- The heel of a child's hand presses on this pad to bend a prosthetic palm, and so closes the fingers.
- It lies in a round trough of 40 mm radius. Datum: the trough's lowest point at its rear end, 15.3 mm below the floor's flat flange.
- From there the trough rises 12° toward the fingers, so it grows shallower and narrower and runs out at the flange.
- The trough's middle is pierced with small hexagonal openings.
- The shell's padded roof is 23 mm above the flange; the hand between is 30 mm thick at the heel.
- Load: about 50 N, from 2 N m of wrist acting 40 mm ahead of its axis.
- It gets sweaty, is washed lukewarm, and has to be replaceable by the family. Yearly need: 40.

This pad takes the whole effort of the wrist, so it should cover as much of the trough as it can. I cut it flat from 3 mm self-adhesive foam; a trough that curves one way takes a flat blank without creases.

The blank tapers with the trough. At the rear it wraps 51° to each side, about 71 mm along the curve, and at the front 24°, about 34 mm. Both ends stop just short of the flange. It is 56.5 mm long.

That gives roughly 2960 mm² of foam. Its sides stand steep, so square to the push the hand bears on about 2500 mm² only, and 50 N presses with 20 kPa. The height left at the entry is 23 + 15.3 − 3 = 35 mm, enough for the 30 mm heel.

The blank starts 0.5 mm into the trough. Because it leans 12°, its upper edge still stands just past the floor's rear edge, where the hand slides in.

The part in FreeCAD (millimetres):

```python
"""Floor liner. It narrows with the trough, and its rear edge stands past the floor's.

Drawn upside down, with the trough as its roof: the origin is the trough's lowest point at its rear end,
X runs along the trough toward the fingers, and -Z points to the hand.
"""

import FreeCAD as App
import Part
from FreeCAD import Vector
from math import cos, radians, sin

TROUGH_R = 40
LINER_T = 3
FLOOR_LINER_X, FLOOR_LINER_WRAP = (0.5, 57), (51, 24)  # along the trough, and to each side at its two ends


def flexed(x, z, angle):
    """A point turned about the origin by the angle, from Z toward X."""
    a = radians(angle)
    return x * cos(a) + z * sin(a), z * cos(a) - x * sin(a)


def liner(span, radius):
    """Foam of even thickness under a half-round roof with its crest at Z = 0."""
    x = span[0]
    inner = radius - LINER_T
    profile = Part.Wire([
        Part.Arc(Vector(x, -radius, -radius), Vector(x, 0, 0), Vector(x, radius, -radius)).toShape(),
        Part.LineSegment(Vector(x, radius, -radius), Vector(x, inner, -radius)).toShape(),
        Part.Arc(Vector(x, inner, -radius), Vector(x, 0, -LINER_T), Vector(x, -inner, -radius)).toShape(),
        Part.LineSegment(Vector(x, -inner, -radius), Vector(x, -radius, -radius)).toShape(),
    ])
    return Part.Face(profile).extrude(Vector(span[1] - span[0], 0, 0))


foam = liner(FLOOR_LINER_X, TROUGH_R)

# The wedge from the trough's axis narrows the liner toward the fingers
sections = []
for x, wrap in zip(FLOOR_LINER_X, FLOOR_LINER_WRAP):
    points = [(0, 0), flexed(0, 2 * TROUGH_R, wrap), flexed(0, 2 * TROUGH_R, -wrap), (0, 0)]
    sections.append(Part.makePolygon([Vector(x, y, z - TROUGH_R) for y, z in points]))
wedge = Part.makeLoft(sections, True, True)

result = foam.common(wedge)
Part.show(result)
```
